Needed 300 times a year, this is the moving lens holder of a fast microscope scanner, so its own mass lowers the resonance. Measured in mm from the optical axis (x, y) and the scanner's underside (z), it takes an objective of up to 500 g, M32 × 0.75 with a barrel up to Ø40, from below against a shoulder at z = 21, and bolts to the actuator's face x = 22 by M2.5 screws at (y, z) = (−37.1, 25.8), (−37.1, 6.2), (−29, 16) with Ø2.5 dowels at (−35.5, 2.1), (−34, 29.2), which stand 1.8 proud of that face. It moves ±0.3 in z under a fixed ring whose underside is at z = 25.3, with a Ø37 recess up to 27.3, beside fixed walls at y = 10.5 and 21.3, joined by one at x = 18.5 that meets the latter in an R5.5 corner. A Ø2.5 × 6 stop pin, pressed into it at (y, z) = (−17, 16.5), stands 2.5 proud of x = 22 in a Ø3.1 hole of the actuator and so ends the travel. It also holds a 9 mm square sensor plate, centred at x = 27.3, y = 0, on a face at z = 24.8.

Low moving mass decides the material: 7075-T6 weighs about a third of steel. It is milled from the block, then thread and shoulder are turned in one chucking so that they run true. Nickel plating protects it.

The ring's top is at z = 24.8, 0.5 mm under the fixed ring. A Ø35.5 boss rises to 26.5 inside the recess, which gives the objective 5.5 mm of thread without lowering its shoulder.

A Ø40.5 bore clears the barrel. It scallops the leg behind the lens and leaves 1.75 mm there. An R11 gusset carries the ring into the leg.

The flange runs the full 32.5 mm height, so the screws and dowels sit far apart. Screw heads sink into counterbores with 1.5 mm left beneath them. A tongue 10 mm wide and 3.4 mm thick reaches back into the actuator to hold the sensor plate.

CAD program (OpenSCAD, mm):

```openscad
// Carrier.

$fn = 180;

EPS = 0.01;
HEIGHT = 32.5;
RING_R = 25;
NEAR = -40;  // y of the moving end
FAR = 25;  // y of the cable end
LEG_X = 18.5;
FRONT = 22;
GAP = 0.5;
GUSSET_R = 11;
FLANGE_X = LEG_X + 0.2;
RING_LOW = 18.5;
CARRIER_TOP = 24.8;
BOSS_D = 35.5;
BOSS_TOP = 26.5;
OBJECTIVE_ROOM = 40.5;  // round a barrel of 40
LEG_END = 10;
SHOULDER_Z = 21;  // the objective's shoulder bears here
M32 = 32;
SKIRT_Y = 21.3;
SKIRT_R = 5.5;
BREAK = 0.15;
TONGUE_END = 31;
TONGUE_W = 10;
TONGUE_LOW = 21.4;
PIN_D = 2.5;
PIN_L = 6;
PIN_PRESS = 0.01;
PIN_PLAY = 0.02;
PIN_OUT = 1.8;
STOP_OUT = 2.5;
REAM_ROOM = 0.8;
STOP_MOUTH = [-17, 16];  // y, z
STOP = [STOP_MOUTH[0], 16.5];  // y, z
DOWELS = [[-35.5, 2.1], [-34, 29.2]];  // y, z
CARRIER_SCREWS = [[-37.1, 25.8], [-37.1, 6.2], [-29, 16]];  // y, z
CHEESE_SEAT = 20.5;
CHEESE_BORE = 4.8;

// The arc that rounds the upper right corner (x, y) of a profile.
function rounded(x, y, r) =
    [for (a = [0 : 360 / $fn : 90]) [x - r + r * cos(a), y - r + r * sin(a)]];

// A box between two x, two y and two z.
module block(xs, ys, zs) {
    translate([xs[0], ys[0], zs[0]])
        cube([xs[1] - xs[0], ys[1] - ys[0], zs[1] - zs[0]]);
}

// A cylinder along x, between two x, at yz.
module bore(d, xs, yz) {
    translate([xs[0], yz[0], yz[1]])
        rotate([0, 90, 0])
            cylinder(d = d, h = xs[1] - xs[0]);
}

module plan() {
    flat = SKIRT_Y - GAP;
    notch = LEG_X - GAP;
    intersection() {
        circle(RING_R);
        translate([-RING_R, -RING_R])
            square([RING_R + 1, RING_R + flat]);
    }
    polygon(concat(
        [[0, -RING_R], [FLANGE_X, -RING_R], [FLANGE_X, NEAR], [FRONT, NEAR],
         [FRONT, LEG_END], [notch, LEG_END]],
        rounded(notch, flat, SKIRT_R - GAP),
        [[0, flat]]
    ));
}

// The room under the ring, which blends into the leg.
module under_rings() {
    translate([0, FAR + 1, 0])
        rotate([90, 0, 0])
            linear_extrude(FAR - NEAR + 2)
                polygon(concat(
                    [[-RING_R - 1, -1], [LEG_X, -1]],
                    rounded(LEG_X, RING_LOW, GUSSET_R),
                    [[-RING_R - 1, RING_LOW]]
                ));
}

// The objective's room and thread, with the thread's lead-in.
module objective() {
    rotate_extrude()
        polygon([
            [0, -EPS],
            [OBJECTIVE_ROOM / 2, -EPS],
            [OBJECTIVE_ROOM / 2, SHOULDER_Z],
            [M32 / 2 + BREAK, SHOULDER_Z],
            [M32 / 2, SHOULDER_Z + BREAK],
            [M32 / 2, BOSS_TOP + EPS],
            [0, BOSS_TOP + EPS]
        ]);
}

difference() {
    union() {
        linear_extrude(CARRIER_TOP) plan();
        block([FLANGE_X, FRONT], [NEAR, -RING_R - GAP], [0, HEIGHT]);  // flange
        block([LEG_X, TONGUE_END], [-TONGUE_W / 2, TONGUE_W / 2], [TONGUE_LOW, CARRIER_TOP]);
        cylinder(d = BOSS_D, h = BOSS_TOP);
    }
    under_rings();
    objective();
    for (p = CARRIER_SCREWS) {
        bore(2.9, [LEG_X, FRONT + EPS], p);
        bore(CHEESE_BORE, [LEG_X - GUSSET_R, CHEESE_SEAT], p);
    }
    for (p = DOWELS)
        bore(PIN_D + PIN_PLAY, [FRONT - PIN_OUT - REAM_ROOM, FRONT + EPS], p);
    bore(PIN_D - PIN_PRESS, [FRONT - PIN_L, FRONT + EPS], STOP);
    stop_end = FRONT + STOP_OUT - PIN_L;
    bore(CHEESE_BORE, [stop_end - GUSSET_R, stop_end], STOP_MOUTH);
}
```
